Design the grip by which a technician pulls a 4.4 kg fan tray out of a running switch. Two are fitted to each tray, 8,000 a year in all. It stands on a flat front plate over two 4.5 mm holes, 165 mm apart, and M4 × 10 screws come through them from behind, passing 3.2 mm of steel before they reach the grip. A gloved hand must close round it, yet it may stand no more than 42 mm off the plate. If the tray jams, the grip is pulled straight out with 250 N over the width of a hand, about 80 mm. The air around it is at 55 °C and blows out through the plate, so the grip should hide little of it.

A thin bent rod blocks the least exhaust and needs no mould. It is 8 mm aluminium 6063, bent soft, aged to T6, tapped at both ends and anodised.

The rod's outer side stands 35 mm off the plate, which leaves 27 mm beneath for gloved fingers. The bends have a 14 mm centreline radius and leave 137 mm of straight grip.

With the feet taken as free to turn, 250 N over an 80 mm hand gives 125 × 62.5 = 7,810 N·mm at the middle. The section modulus is 50.3 mm³, so the stress is 155 MPa against a yield of about 170 MPa. The margin is small, and a pull test should confirm it.

The screws reach 6.8 mm into the feet. The threads are 8.5 mm deep and end well before the bends, which start 17 mm up each leg.

The part in CadQuery (millimetres):

```python
"""Handle. Its feet stand on the plate at z = 0, and the grip stands off toward -z."""

import cadquery as cq

M4 = 4
ROD_D, HANDLE_SPAN, HANDLE_RISE, HANDLE_R = 8, 165, 31, 14
HANDLE_THREAD = 8.5

x = HANDLE_SPAN / 2
path = (
    cq.Workplane("XZ")
    .moveTo(-x, 0)
    .lineTo(-x, -HANDLE_RISE + HANDLE_R)
    .tangentArcPoint((HANDLE_R, -HANDLE_R), relative=True)
    .lineTo(x - HANDLE_R, -HANDLE_RISE)
    .tangentArcPoint((HANDLE_R, HANDLE_R), relative=True)
    .lineTo(x, 0)
)
handle = (
    cq.Workplane("XY")
    .center(-x, 0)
    .circle(ROD_D / 2)
    .sweep(path)
    .copyWorkplane(cq.Workplane("XY"))
    .pushPoints([(-x, 0), (x, 0)])
    .hole(M4, HANDLE_THREAD)
)

result = handle
```
